At the end of each arm of a drone, a two-part clamp holds the motor's mount on the tube. The mount is the lower half; the upper half is wanted. Datum: x 0 is the motor's axis, with the arm toward -x; z 0 is the tube's axis; all in mm.
- Tube: carbon, 24 h8, thin-walled, so it must be gripped evenly.
- The mount's clamp runs from x -67 to x -31. Its flat top is at z -0.5, with M2.5 threads at x -61 and x -38.5, y ±14.7, usable for 5.
- The motor's turning bell reaches x -27.5.
- A thrust of 25 N at x 0, upward or downward, pries one pair of screws with up to about 59 N.
- The clamp must come off with a hand key, for repair.
- Outdoors; 800 a year; every gram at the arm's end counts.

The grip has to be even, so the seat is bored as a full 24.03 mm hole in the block, and the block is then faced down to the split. Milled 6061, anodised, does this without a tool.

The split face lies at z 0.5. That leaves 1 mm to the mount, so the screws close on the tube and not on metal. The cap is 36 mm long, like the mount's clamp, and ends 3.5 mm from the bell.

Outside, a 10 mm flat and two 45° slopes follow the bore and leave at least 1.6 mm of wall, or 1.3 mm beside the screws. Four lugs, 5 mm thick, have 2.7 mm holes and flat seats for the heads. An M2.5 × 10 screw then reaches 4 mm into the mount. The prying force is only 30 N a screw.

Two windows, 14 × 5 mm, save weight between the rows of screws.

The part in build123d (millimetres):

```python
"""Mount cap."""

from build123d import *

TUBE_D = 24
CLAMP_BORE = TUBE_D + 0.03
CLEAR = {2: 2.2, 2.5: 2.7, 3: 3.4}
COLLAR, COLLAR_SPLIT, COLLAR_TOP, COLLAR_FLAT, COLLAR_HALF, FLANGE_TOP = (-67, -31), 0.5, 14.3, 5, 13.8, 5.5
COLLAR_SCREWS, COLLAR_SCREW_Y, COLLAR_LUG_R, HEAD_SEAT = (-61, -38.5), 14.7, 3.2, 5
COLLAR_WINDOW = (-50, 8, 14, 5)  # x, y, length, width
UP = (Align.CENTER, Align.CENTER, Align.MIN)
DOWN = (Align.CENTER, Align.CENTER, Align.MAX)


def both_y(points):
    return [(p[0], side * p[1]) for p in points for side in (1, -1)]


def closed_x(half):
    """The whole outline from its half at +x."""
    return [*half, *[(-x, y) for x, y in half[::-1] if x]][::-1]


def outline(points, radius=0.0, inset=0.0):
    with BuildSketch() as sketch:
        Polygon(*points, align=None)
        if radius:
            fillet(sketch.vertices(), radius)
        if inset:
            offset(amount=-inset)
    return sketch.sketch


def windows(rows, radius):
    """Rounded openings, each x, y, width, length."""
    with BuildSketch() as sketch:
        for x, y, width, length in rows:
            with Locations((x, y)):
                RectangleRounded(width, length, radius)
    return sketch.sketch


def collar_half():
    section = [(COLLAR_FLAT, COLLAR_TOP), (COLLAR_HALF, FLANGE_TOP), (COLLAR_HALF, COLLAR_SPLIT)]
    with BuildPart() as part:
        extrude(Plane.YZ.offset(COLLAR[0]) * outline(closed_x(section)), COLLAR[1] - COLLAR[0], dir=(1, 0, 0))
        with BuildSketch(Plane.XY.offset(COLLAR_SPLIT)):
            with Locations((sum(COLLAR) / 2, 0)):
                Rectangle(COLLAR[1] - COLLAR[0], 2 * COLLAR_HALF)
            with Locations(*[(x, 0) for x in COLLAR_SCREWS]):
                SlotCenterToCenter(2 * COLLAR_SCREW_Y, 2 * COLLAR_LUG_R, rotation=90)
            for amount in (1.6, -1.6):  # rounds the inside corners
                offset(amount=amount)
        extrude(amount=FLANGE_TOP - COLLAR_SPLIT)
        extrude(windows([(COLLAR_WINDOW[0], side * COLLAR_WINDOW[1], *COLLAR_WINDOW[2:]) for side in (1, -1)], 2), COLLAR_TOP, mode=Mode.SUBTRACT)
    return part.part


COLLAR_HOLES = both_y([(x, COLLAR_SCREW_Y) for x in COLLAR_SCREWS])

with BuildPart() as part:
    add(collar_half())
    with Locations((sum(COLLAR) / 2, 0, 0)):
        Cylinder(CLAMP_BORE / 2, COLLAR[1] - COLLAR[0], rotation=(0, 90, 0), mode=Mode.SUBTRACT)
    with Locations(*[(x, y, FLANGE_TOP) for x, y in COLLAR_HOLES]):
        Cylinder(HEAD_SEAT / 2, 5, align=UP, mode=Mode.SUBTRACT)
        Cylinder(CLEAR[2.5] / 2, FLANGE_TOP, align=DOWN, mode=Mode.SUBTRACT)

result = part.part
```
